A drone's landing leg swings up in flight. This part hangs the leg and its drive under the hub. Datum: x outward from the hub's centre, depth below the hub's underside, y across.

- Hub: M3 threads at x 75 and 148, y ±16. A cable tie stands out below it at x 93.
- Leg: 8 mm pin across, at x 104, depth 67. The parts on it stack to 76.3 mm, centred on y 0.
- Drive side (+y): the crank's 20 mm journal passes at x 150.8, depth 28.4. It turns in a 10 mm bearer, which lies against the inside of this support, on the leg's pin, and is held by the servo's M3 screws. These are at x 115.9 and 165.4, depths 23.4 and 33.4. An M8 plunger passes at x 133.4, depth 22.1. The crank's link pushes the leg at y 18.8.
- Other side: M3 screw for a spring post at x 140, depth 11.5. A driver must reach the crank's screws at x 159.7, depth 14.9, and at x 150.8, depth 28.4.
- Payload rail: 12 mm, runs along y at x 77.5, depth 51.
- Standing load: 520 N on the leg's pin, 580 N at the journal.
- 400 a year; light and corrosion-resistant.

The leg needs support on both sides and a flat seat above, which is a channel. I cut it by laser from 3 mm 5052-H32, which bends well at a 3 mm inside radius.

The cheeks stand 77 mm apart, so the 76.3 mm stack keeps 0.7 mm of end play. A bend that is 0.5° out moves its cheek by 0.6 mm at the pin, so two can use that up: the gap at the pin must be set to 77 ±0.5 mm after bending. For the same reason the 8 mm pivot holes are drilled and reamed in line after bending. The link pushes the leg off centre, so the drive side takes more than half of the pin's 520 N. Even if one cheek took it all, the pressure would be 520 / (8 x 3) = 22 MPa, far below the alloy's yield of about 190 MPa.

The drive-side cheek has a 22 mm hole round the journal, a 9 mm hole for the plunger and four screw holes. The other cheek has a large window that saves mass and lets a driver reach the screw at the journal's centre, the spring post's hole and a 7 mm hole for the driver. The web has four 3.4 mm holes and a 12 x 20 mm window that clears the cable tie. The cheeks' sloping inner edges clear the payload rail by 1.7 mm.

CAD program (FreeCAD, mm):

```python
"""Retract base. x and y are as in the brief; z points up, and the hub's underside lies at z = -56."""

import math
import FreeCAD as App
import Part
from FreeCAD import Vector

PLATE_T = 2
HUB_GAP = 52
FLOOR_Z = -PLATE_T - HUB_GAP
BELLY_Z = FLOOR_Z - PLATE_T
CLEAR = {2.2: 2.6, 2.5: 2.9, 2.9: 3.3, 3: 3.4, 4: 4.5}
SPACER_AT = (75, 16)
ARM_TIE_X = 93
BRACKET_SCREW = (148, 16)
LARGE_PLUNGER = (8, 16, 4.5, 1.5)
LEG_X = 104
LEG_Z = -123
LEG_RISE = 9
LEG_SWING = 85
RETRACT_X, RETRACT_HALF, RETRACT_T, RETRACT_BEND = (66, 160), 38.5, 3, 3
TIE_WINDOW = (12, 20)  # room in the web for the tie of the arm's cable
CHEEK_PLAN = [(66, -64), (98, -133), (111, -133), (172, -97), (172, -70), (166, -63)]
CHEEK_OPENING, ACCESS_D = [(81, -73), (103, -117), (163, -92), (163, -85), (148, -73)], 7  # a driver reaches the crank's screws through these
PIVOT_D = 8
LEG_PIN_R = 24
LINK_L = 58
CRANK_L = LEG_PIN_R * math.sin(math.radians(LEG_SWING / 2))
CRANK_UP = 90 + LEG_RISE - LEG_SWING / 2  # both dead centres lie on this line
CRANK_TURN = 184
TAIL_ANGLE = 85
TAIL_DETENT = (18, 4.05)
JOURNAL_D = 20
SERVO_MID = -10.1
SERVO_HOLES = (49.5, 10)
SPRING_POST = (140, -67.5)


def turned(point, angle):
    c, s = math.cos(math.radians(angle)), math.sin(math.radians(angle))
    return point[0] * c - point[1] * s, point[0] * s + point[1] * c


def step_from(point, length, angle):
    dx, dy = turned((length, 0), angle)
    return point[0] + dx, point[1] + dy


def pair(point):
    return [(point[0], -point[1]), point]


RETRACT_SCREWS = pair(SPACER_AT) + pair(BRACKET_SCREW)
LEG_PIN = step_from((LEG_X, LEG_Z), LEG_PIN_R, LEG_RISE)
CRANK_AT = step_from(LEG_PIN, LINK_L - CRANK_L, CRANK_UP)
CRANK_DETENT = tuple(c + d for c, d in zip(CRANK_AT, turned(TAIL_DETENT, CRANK_UP - CRANK_TURN - TAIL_ANGLE)))
CRANK_PIN = step_from(CRANK_AT, CRANK_L, CRANK_UP)
SERVO_SCREWS = [(SERVO_MID + i * SERVO_HOLES[0] / 2, j * SERVO_HOLES[1] / 2) for i in (-1, 1) for j in (-1, 1)]
CHEEK_SCREWS = [(CRANK_AT[0] + x, CRANK_AT[1] + z) for x, z in SERVO_SCREWS]
CHEEK_Y = RETRACT_HALF + RETRACT_T


def pegs(points, d, start, end):
    """Round bosses, or the holes to take away, from start to end along z."""
    return [Part.makeCylinder(d / 2, end - start, Vector(x, y, start)) for x, y in points]


def outline(corners, radius=0):
    """A face on z = 0 from its convex corners, rounded if a radius is given."""
    points = [Vector(x, y, 0) for x, y in corners]
    if not radius:
        return Part.Face(Part.makePolygon(points + points[:1]))
    arcs = []
    for before, corner, after in zip(points[-1:] + points[:-1], points, points[1:] + points[:1]):
        a = (before - corner).normalize()
        b = (after - corner).normalize()
        half = a.getAngle(b) / 2
        reach = radius / math.tan(half)
        middle = corner + (a + b).normalize() * (radius / math.sin(half) - radius)
        arcs.append((corner + a * reach, middle, corner + b * reach))
    edges = []
    for arc, following in zip(arcs, arcs[1:] + arcs[:1]):
        edges.append(Part.Arc(*arc).toShape())
        edges.append(Part.LineSegment(arc[2], following[0]).toShape())
    return Part.Face(Part.Wire(edges))


def centred(size, radius=0, at=(0, 0)):
    x0, x1 = at[0] - size[0] / 2, at[0] + size[0] / 2
    y0, y1 = at[1] - size[1] / 2, at[1] + size[1] / 2
    return outline([(x0, y0), (x1, y0), (x1, y1), (x0, y1)], radius)


def plate(shape, thickness, holes, windows=()):
    """A flat piece on z = 0; holes: diameter and places."""
    up = Vector(0, 0, thickness)
    cuts = [window.extrude(up) for window in windows]
    for d, places in holes:
        cuts += pegs(places, d, 0, thickness)
    return shape.extrude(up).cut(cuts)


def cheek_holes(servo_side):
    """Diameter and (x, z) places of the holes in a cheek of the retract base."""
    cut = [(CLEAR[3], CHEEK_SCREWS), (LARGE_PLUNGER[0] + 1, [CRANK_DETENT])] if servo_side else [(CLEAR[3], [SPRING_POST]), (ACCESS_D, [CRANK_PIN])]
    return [*cut, (PIVOT_D, [(LEG_X, LEG_Z)])]


def cheek_window(servo_side):
    if servo_side:
        return Part.Face(Part.Wire(Part.makeCircle(JOURNAL_D / 2 + 1, Vector(*CRANK_AT, 0))))
    return outline(CHEEK_OPENING, 4)


def tie_window():
    return centred(TIE_WINDOW, 4, (ARM_TIE_X, 0))


def cheek_outline():
    top = BELLY_Z - RETRACT_T - RETRACT_BEND
    return [(RETRACT_X[0], top), *CHEEK_PLAN, (RETRACT_X[1], CHEEK_PLAN[-1][1]), (RETRACT_X[1], top)]


def web_profile():
    """The web and its two bends, across x at the web's near end."""
    bend = RETRACT_T + RETRACT_BEND
    mid_y, mid_z = CHEEK_Y - bend, BELLY_Z - bend

    def on_bend(side, radius, angle):
        dy, dz = turned((radius, 0), angle)
        return Vector(RETRACT_X[0], side * (mid_y + dy), mid_z + dz)

    def bend_arc(side, radius):
        return Part.Arc(*[on_bend(side, radius, angle) for angle in (0, 45, 90)]).toShape()

    def line(start, end):
        return Part.LineSegment(start, end).toShape()

    return Part.Face(Part.Wire([
        bend_arc(1, bend),
        line(on_bend(1, bend, 90), on_bend(-1, bend, 90)),
        bend_arc(-1, bend),
        line(on_bend(-1, bend, 0), on_bend(-1, RETRACT_BEND, 0)),
        bend_arc(-1, RETRACT_BEND),
        line(on_bend(-1, RETRACT_BEND, 90), on_bend(1, RETRACT_BEND, 90)),
        bend_arc(1, RETRACT_BEND),
        line(on_bend(1, RETRACT_BEND, 0), on_bend(1, bend, 0)),
    ]))


web = web_profile().extrude(Vector(RETRACT_X[1] - RETRACT_X[0], 0, 0))
cheeks = []
for servo_side, y in ((True, CHEEK_Y), (False, -RETRACT_HALF)):
    cheek = plate(outline(cheek_outline()), RETRACT_T, cheek_holes(servo_side), [cheek_window(servo_side)])
    upright = App.Placement(Vector(0, y, 0), App.Rotation(Vector(1, 0, 0), 90))
    cheeks.append(cheek.transformed(upright.toMatrix()))
base = web.multiFuse(cheeks)
base = base.cut(pegs(RETRACT_SCREWS, CLEAR[3], BELLY_Z - RETRACT_T, BELLY_Z))
base = base.cut(tie_window().translated(Vector(0, 0, BELLY_Z)).extrude(Vector(0, 0, -RETRACT_T)))

result = base.removeSplitter()
Part.show(result)
```
